- Carries a 160 g action camera above a quadcopter's nose.
- Datum: frame centre, floor at z = 0, nose towards -y.
- Camera: two fingers, 3 mm thick and 15 mm round, with an M5 screw across them at y -24.3, z 68.3. It tilts about that screw, which clamps it.
- Canopy: inner side pads 25.2 mm apart, with holes for M3 screws at y -27.2, z 54.6.
- Canopy roof: underside at z 56.9 ahead of the opening and z 61.5 behind it. The opening is 25.4 mm wide from y -32.2 to -17.5, then narrows to 16 mm at y -13.3. The part is put in from below.
- A flight camera swings beneath; stay above z 50 and out of its way. It turns about y -37.1, z 38.5, and tilts up by 10 to 31.6 degrees; at 10 degrees it may stop against this part. Its flat top is 14.5 mm from that axis and runs from 3.5 mm ahead of it to 9 mm behind.
- Crash load: 100 g on the camera, so 157 N, acting 30 mm above the M5 screw.
- One per aircraft, 1,500 a year.

The crash load decides the material. Sideways, 157 N acts 39.5 mm above the floor of the slots. Three prongs, 3 mm thick and 15 mm wide, have 67.5 mm³ between them even if they don't help each other: 92 MPa. 7075-T6 takes that with a wide margin and keeps a good thread, so the mount is milled from bar.

The gaps are 3.05 mm, so the M5 screw needs to bend the prongs only slightly to grip the 3 mm fingers. The right prong has a 12 mm boss, 2 mm high, and is tapped M5; the other two have 5.2 mm holes.

Below the prongs the body is 25 mm wide and fits between the canopy pads, with an M3 thread in each side. Two screws in line would let it rock, so a short tongue in front and a longer one behind lie 0.05 mm under the roof. The underside is hollowed towards both ends; at the front this lets the flight camera swing.

The part in CadQuery (millimetres):

```python
"""Action mount."""

from math import sin, tan
import cadquery as cq

EDGE_R = 0.4
FRONT_SCREW = (-27.2, 54.6)
PRONG_AT, PRONG_R, PRONG_T, PRONG_GAP, PRONG_HOLE = (-24.3, 68.3), 7.5, 3, 3.05, 5.2  # GoPro three-prong mount for 3 mm fingers, M5
PRONG_BOSS, PRONG_BOSS_EDGE, PRONG_SLOT_Z = (12, 2), 0.5, 58.8
PRONGS_W = 3 * PRONG_T + 2 * PRONG_GAP
MOUNT_W, MOUNT_DECK, MOUNT_THREAD, MOUNT_DRILL = 25, 58.4, 5.5, 6.5
MOUNT_BELLY = [(-34.3, 56.85), (-34.3, 55.6, EDGE_R), (-32, 55, 4.2), (-29.4, 51.7, 2.5), (-25, 51.7, 2.5), (-20, 56.5, 4.2), (-10.5, 60, EDGE_R),
               (-10.5, 61.45, EDGE_R)]


def outline(corners):
    """A closed side outline through corners (y, z) or (y, z, fillet radius); the first corner is sharp."""
    points = [cq.Vector(c[0], c[1]) for c in corners]
    wire = cq.Workplane("YZ").moveTo(points[0].x, points[0].y)
    for k, corner in enumerate(corners[1:], 1):
        here = points[k]
        if len(corner) == 2:
            wire = wire.lineTo(here.x, here.y)
            continue
        radius = corner[2]
        back, on = (points[k - 1] - here).normalized(), (points[(k + 1) % len(points)] - here).normalized()
        half = back.getAngle(on) / 2
        reach = radius / tan(half)
        start, end = here + back * reach, here + on * reach
        middle = here + (back + on).normalized() * (radius / sin(half) - radius)
        wire = wire.lineTo(start.x, start.y).threePointArc((middle.x, middle.y), (end.x, end.y))
    return wire.close()


def mount_section():
    """Side outline: the prong, the belly round the cross screws, and a tongue at each end, under the canopy roof."""
    y, z = PRONG_AT
    return [(y + PRONG_R, MOUNT_BELLY[-1][1]), (y + PRONG_R, z + PRONG_R, PRONG_R - 0.05), (y - PRONG_R, z + PRONG_R, PRONG_R - 0.05),
            (y - PRONG_R, MOUNT_BELLY[0][1]), *MOUNT_BELLY]


def mount_shoulder():
    """What stays at full width beside the prongs."""
    y, z = PRONG_AT
    return [(y - PRONG_R, 50), (y + PRONG_R - 2, 50), (y + PRONG_R - 2, MOUNT_DECK, 3), (y - PRONG_R, MOUNT_DECK, 3)]


shoulder = (
    outline(mount_section()).extrude(MOUNT_W / 2, both=True)
    .intersect(outline(mount_shoulder()).extrude(MOUNT_W, both=True))
)
boss = (
    cq.Workplane("YZ", origin=(-PRONGS_W / 2, *PRONG_AT))
    .circle(PRONG_BOSS[0] / 2).extrude(-PRONG_BOSS[1])
    .faces("<X").edges().chamfer(PRONG_BOSS_EDGE)
)
mount = outline(mount_section()).extrude(PRONGS_W / 2, both=True).union(shoulder).union(boss)

slots = (
    cq.Workplane("XY", origin=(0, PRONG_AT[0], PRONG_SLOT_Z))
    .rarray(PRONG_T + PRONG_GAP, 1, 2, 1)
    .rect(PRONG_GAP, 2 * PRONG_R + 20).extrude(20)
)
mount = mount.cut(slots)

bore = cq.Workplane("YZ", origin=(-PRONGS_W / 2 + PRONG_T, *PRONG_AT))
mount = mount.cut(bore.circle(PRONG_HOLE / 2).extrude(MOUNT_W))
mount = mount.cut(bore.circle(2.5).extrude(-MOUNT_W))

for side in (1, -1):
    screw = cq.Workplane("YZ", origin=(side * MOUNT_W / 2, *FRONT_SCREW))
    mount = mount.cut(screw.circle(1.5).extrude(-side * MOUNT_THREAD))
    mount = mount.cut(screw.circle(1.25).extrude(-side * MOUNT_DRILL))

result = mount
```
